- The pin on which a stacker's tiller swings through 85°, many times a day.
- Fixed side: two steel cheeks, 8 mm thick, inner faces 51 mm apart, with 20 mm bores reamed in line.
- Moving side: two lugs, 6 mm thick and 50 mm over their outer faces, with the same bore.
- The cheeks are welded and painted, so the width over them can grow by up to 1 mm.
- Load: 4 kN across the pin, shared by both lugs.
- Greased, indoors, in view and within reach of hands.
- A mechanic must be able to draw it out to one side.
- 150 a year.

With 4 kN shared by two lugs, the pin sees 2 kN / 314 mm² = 6 MPa in shear. Pressure in the lugs is 4000 / (2 x 6 x 20) = 17 MPa, which suits a greased joint that swings slowly. Strength is no issue, so I choose 303 stainless: it turns easily, and bare metal has no coating to wear off in the bores.

The shank is 19.94 mm in diameter and slides through the reamed holes. One end has a head, 26 mm across and 3 mm thick. The other has a 1.3 mm groove for a standard 20 mm circlip, so the pin comes out with one pair of pliers.

The cheeks measure 67 mm over their outer faces. The pin grips 68, so the circlip still seats when weld and paint add their millimetre. Beyond the groove, 3 mm of shank back the circlip and end in a 1 mm chamfer.

The part in FreeCAD (millimetres):

```python
"""Pivot pin."""

import FreeCAD as App
import Part
from FreeCAD import Vector

TILLER_FLOAT = 1
CIRCLIPS = {8: (0.8, 7.6, 3.2, 1.5, 1.2, 2.4), 12: (1, 11.5, 3.3, 1.8, 1.7, 3.4), 20: (1.2, 19, 4, 2.6, 2, 4), 30: (1.5, 28.6, 5, 3.5, 2, 4), 35: (1.5, 33, 5.6, 3.9, 2.5, 5),
            50: (2, 47, 6.9, 5.1, 2.5, 6)}
PIVOT_D = 20
CHEEK_GAP = 25.5
CHEEK_T = 8
TILLER_GRIP = 2 * (CHEEK_GAP + CHEEK_T) + TILLER_FLOAT


def spun(*profile):
    """A profile of (radius, height) revolved about z."""
    points = [Vector(u, 0, v) for u, v in profile]
    face = Part.Face(Part.makePolygon(points + points[:1]))
    return face.revolve(Vector(0, 0, 0), Vector(0, 0, 1), 360)


d = PIVOT_D
grip = TILLER_GRIP

width, groove = CIRCLIPS[d][0] + 0.1, CIRCLIPS[d][1]
r, end = d / 2 - 0.03, grip + width + 3
pin = spun((0, -3), (r + 2.5, -3), (r + 3, -2.5), (r + 3, 0), (r, 0), (r, grip), (groove / 2, grip), (groove / 2, grip + width), (r, grip + width), (r, end - 1), (r - 1, end), (0, end))

result = pin
Part.show(result)
```
